This panel closes one end of a rover's box frame and carries the bearing on which a second box rolls, up to 23° each way. Coordinates are from the roll axis, in mm.

- Frame end: 340 wide, 200 high. Slots for M5 nuts run along x = ±160 and y = ±90.
- Bearing: four M4 threads at 45° on a 76 circle, with 16 mm washers on our side. Leads pass through its 62 bore.
- Stop screws: M5 at x = −22.4, y = ±90.
- Facing panel: 10 away, with screws at (±50, ±90) and (±160, ±50). Their heads are 8.5 across and stand 6 high with their washers. Ours are the same.

The joint passes 20 N·m of bending, three times that at a step. Dry outdoor use, 100 a year.

Two heads 6 mm high cannot pass in a 10 mm gap on the same circle. The facing screws run at radii of 103 and 168 mm, so I put mine at (±70, ±90) and (±160, ±80), at radii of 114 and 179 mm. The heads of passing panel screws then clear each other by at least 2.5 mm, and all eight screws still meet the frame's slots.

The panel is flat with many holes, so it is laser-cut from clear acrylic in one setting. The bending sets its thickness. I estimate 10 MPa in 6 mm sheet, so 30 MPa at a step, against a strength of about 70 MPa. In 4 mm the step would give 2.25 times as much, about 68 MPa. The estimate wants a load test, since acrylic gives no warning.

The opening for the leads is 56 mm. The washers' inner edges lie on a 60 mm circle, so they bear fully on the sheet. Holes are 5.5 mm for M5 and 4.5 mm for M4.

The model, in FreeCAD:

```python
"""Rear joint panel."""

import math

import FreeCAD as App
import Part
from FreeCAD import Vector

PROFILE = 20
LONG_L, SHORT_L = 300, 200
BOX_W, BOX_H = LONG_L + 2 * PROFILE, SHORT_L
JOINT_T = 6  # the joint panels carry the chassis' bending: 10 MPa with the whole payload over the joint
PANEL_R = 1.5
STAGGER = (140, 160)  # the rear joint panel's, across and upright: their heads run on other circles than the front one's
CLEAR = {3: 3.4, 4: 4.5, 5: 5.5}  # ISO 273 clearance holes
OPENING_D = 56  # in the joint panels, clear of the wide washers
REAR_PCD = 76
STOP_X = 22.4
RAIL_X, RAIL_Z = ((size - PROFILE) / 2 for size in (BOX_W, BOX_H))
across, upright = STAGGER
STAGGERED_HOLES = [(a * x, b * z) for x, z in ((across / 2, RAIL_Z), (RAIL_X, upright / 2)) for a in (-1, 1) for b in (-1, 1)]
STOP_HOLES = [(-STOP_X, side * RAIL_Z) for side in (-1, 1)]
holes = STAGGERED_HOLES + STOP_HOLES
thickness = JOINT_T
pcd = REAR_PCD

panel = Part.makeBox(BOX_W, BOX_H, thickness, Vector(-BOX_W / 2, -BOX_H / 2, 0))
corners = [e for e in panel.Edges if e.BoundBox.ZLength > thickness / 2]
panel = panel.makeFillet(PANEL_R, corners)

cutters = [Part.makeCylinder(CLEAR[5] / 2, thickness + 2, Vector(x, y, -1)) for x, y in holes]
cutters.append(Part.makeCylinder(OPENING_D / 2, thickness + 2, Vector(0, 0, -1)))
for angle in (45, 135, 225, 315):
    x = pcd / 2 * math.cos(math.radians(angle))
    y = pcd / 2 * math.sin(math.radians(angle))
    cutters.append(Part.makeCylinder(CLEAR[4] / 2, thickness + 2, Vector(x, y, -1)))

result = panel.cut(cutters)
Part.show(result)
```
